Please design the seat on which a control box stands. It tops a short post on a gantry's front column.

From the post's axis: the post is an 80 mm square steel tube, open at the top, and our part is welded onto it. The box's floor is 2 mm sheet, 760 mm wide and 230 mm deep, centred on the axis. A 10 mm cable comes up inside the post and enters the box through a 40 mm hole with a rubber grommet on the axis. Fitters fix the box from inside it and cannot reach underneath while they do.

The box weighs about 30 kg and is 600 mm high. Someone may pull its top edge forward with 300 N. One per gantry.

The sheet floor is thin, so the seat has to spread the load well beyond the post. I use a plate of 220 x 160 mm with its long side along the box, which stays inside the 230 mm depth.

Four M8 holes stand at 170 x 110 mm, all outside the post. A pull of 300 N at 600 mm makes 180 N m, which puts 180 / 0.11 / 2 = 0.8 kN on each rear bolt.

The holes are tapped, since the bolts go in from inside the box and no one can hold a nut. At 8 mm the plate gives six turns of thread.

A 40 mm hole in the middle takes the same grommet as the box's floor. The plate is S235, laser-cut with 10 mm corners, then drilled and tapped in a jig.

CAD program (FreeCAD, mm):

```python
"""Bracket top."""

import FreeCAD as App
import Part
from FreeCAD import Vector

BRACKET_TOP = (220, 160, 8)
BRACKET_TOP_BOLTS = (170, 110)
WIRE_HOLE = 40


def grid(w, h):
    return [(i * w / 2, j * h / 2) for i in (-1, 1) for j in (-1, 1)]


def slab(w, h, t, corner):
    box = Part.makeBox(w, h, t, Vector(-w / 2, -h / 2, 0))
    uprights = [e for e in box.Edges if e.BoundBox.ZLength > t / 2]
    return box.makeFillet(corner, uprights)


def holes(d, spots, depth=100):
    return [Part.makeCylinder(d / 2, depth + 1, Vector(x, y, -1)) for x, y in spots]


top = slab(*BRACKET_TOP, corner=10)
top = top.cut(holes(8, grid(*BRACKET_TOP_BOLTS)))
top = top.cut(holes(WIRE_HOLE, [(0, 0)]))

result = top
Part.show(result)
```
